- Removable side panel of a water chiller. It lets in cooling air and opens the cabinet for service. 240 a year, two to a cabinet; one shape should serve left and right.
- Datum: x from the cabinet's middle, y from its front, z from the ground.
- Opening: y 35 to 455, from a sill at z 100 to a lintel's underside at z 547. Outer face flush at x 175.
- The sill, 1.5 mm thick, has a slot 1.8 × 121 mm at x 153.5, centred on y 245. The cabinet's floor, z 70 to 71.5, has the same slot below it.
- The lintel has 4.5 mm holes at x 157, y 120 and 370, for M4 screws from above.
- A fan in the back wall blows through a 260 mm opening; its air enters by the two sides.
- Two snap-in grips, 38 × 24 mm cut-outs, for lifting the panel off.
- When unscrewed it must not fall on the user.

Air sets the pattern. The fan's opening is 531 cm². Twelve by eleven squares of 20 mm give 528 cm² a panel, so the two sides together offer twice the fan's area, with bars of 8 and 9 mm between the holes.

The panel is 1 mm steel, laser-cut, folded and powder coated, 418 mm wide with 1 mm free at each post. A flange at the top carries two clinch nuts for the lintel's screws.

At the foot a 120 mm wide tongue reaches down through the sill to z 72.2, just above the floor. Screwed up, the panel hangs 3 mm clear of the sill. Unscrewed, it drops those 3 mm and the tongue enters the floor's slot too. Held at two heights, it stands until someone lifts it by the grips.

Tongue, screws and grips lie symmetrically front to back, so the same panel turned round fits the other side.

CAD program (build123d, mm):

```python
"""Chiller side. It hangs on two screws, its tongue in the sill. Unscrewed, it drops the tongue into the floor too, and stands until it is lifted."""

from build123d import *

SKIN = 1
PLATE = 1.5
BEND_R = 1.5
CLINCH = {3: (4.2, 6.3, 1.5), 4: (5.4, 7.9, 2), 5: (6.4, 8.7, 2)}  # hole, body, height
CH_W = 350
CH_D = 490
CH_Z = 70
CH_HALF, CH_FLOOR = CH_W / 2, CH_Z + PLATE
CH_POST, SILL_Z, LINTEL_Z, CH_LIP = 35, 100, 547, 26
SILL_GAP = 3
TONGUE_X = 153.5
TONGUE_W = 120
VENT, VENT_PITCH, VENT_COUNT, VENT_FIRST = 20, (29, 28), (12, 11), (62, 131)
HANDLE_Y, HANDLE_Z, HANDLE_CUT = 67, 497, (38, 24)
X, Y, Z = Vector(1, 0, 0), Vector(0, 1, 0), Vector(0, 0, 1)
UP = (Align.CENTER, Align.CENTER, Align.MIN)
CUT = Mode.SUBTRACT


def facing(way, *points):
    """Places at these points with z along way; on upright faces y points up."""
    across = X if abs(way.Z) > 0.99 else Z.cross(way)
    return [Plane(point, across, way).location for point in points]


def within(places, *inner):
    return [place * one for place in places for one in inner]


HANDLES = facing(X, (CH_HALF, HANDLE_Y, HANDLE_Z), (CH_HALF, CH_D - HANDLE_Y, HANDLE_Z))
LINTEL_SCREWS = facing(Z, *[(CH_HALF - 18, y, LINTEL_Z + SKIN) for y in (120, CH_D - 120)])


def rod(d, z0, z1, places=(Pos(),), mode=Mode.ADD):
    with Locations(*within(places, Pos(0, 0, z0))):
        Cylinder(d / 2, z1 - z0, align=UP, mode=mode)


def slab(length, width, z0, z1, radius=0, places=(Pos(),), mode=Mode.ADD, taper=0):
    with BuildSketch(*[Plane(place).offset(z0) for place in places], mode=Mode.PRIVATE) as outline:
        RectangleRounded(length, width, radius) if radius else Rectangle(length, width)
    extrude(outline.sketch, z1 - z0, taper=taper, mode=mode)


def holes(places, d, depth=8):
    rod(d, -depth, 0.5, places, CUT)


def fold(axis, line, t, start, end):
    """Bent sheet along an axis. The metal lies left of the line, which is given in the other two axes."""
    points = [Vector(*point) for point in line]
    ways = [(b - a).normalized() for a, b in zip(points, points[1:])]
    pairs = list(zip([ways[0], *ways], [*ways, ways[-1]]))
    others = [point + Z.cross(a + b) * (t / (1 + a.dot(b))) for point, (a, b) in zip(points, pairs)]
    radius = max(BEND_R, t)
    plane = {"x": Plane.YZ.offset(start), "y": Plane.XZ.offset(-start), "z": Plane.XY.offset(start)}[axis]
    with BuildSketch(plane) as section:
        Polygon(*points, *others[::-1], align=None)
        for point, other, (a, b) in list(zip(points, others, pairs))[1:-1]:
            outside, inside = (point, other) if a.cross(b).Z > 0 else (other, point)
            fillet(section.vertices().sort_by_distance(inside)[0], radius)
            fillet(section.vertices().sort_by_distance(outside)[0], radius + t)
    extrude(section.sketch, end - start, dir={"x": X, "y": Y, "z": Z}[axis])


low, tongue = SILL_Z + SILL_GAP, TONGUE_X + SKIN / 2
with BuildPart() as side:
    fold("y", [(tongue + 4, low), (CH_HALF, low), (CH_HALF, LINTEL_Z), (CH_HALF - CH_LIP, LINTEL_Z)], SKIN, CH_POST + 1, CH_D - CH_POST - 1)
    fold("y", [(tongue, CH_FLOOR + 0.7), (tongue, low), (tongue + 8, low)], SKIN, (CH_D - TONGUE_W) / 2, (CH_D + TONGUE_W) / 2)
    with BuildSketch(Plane((CH_HALF, *VENT_FIRST), Y, X)):
        with GridLocations(*VENT_PITCH, *VENT_COUNT, align=Align.MIN):
            Rectangle(VENT, VENT)
    extrude(amount=-SKIN, mode=CUT)
    slab(*HANDLE_CUT, -SKIN, 0, places=HANDLES, mode=CUT)
    holes(LINTEL_SCREWS, CLINCH[4][0])

result = side.part
```
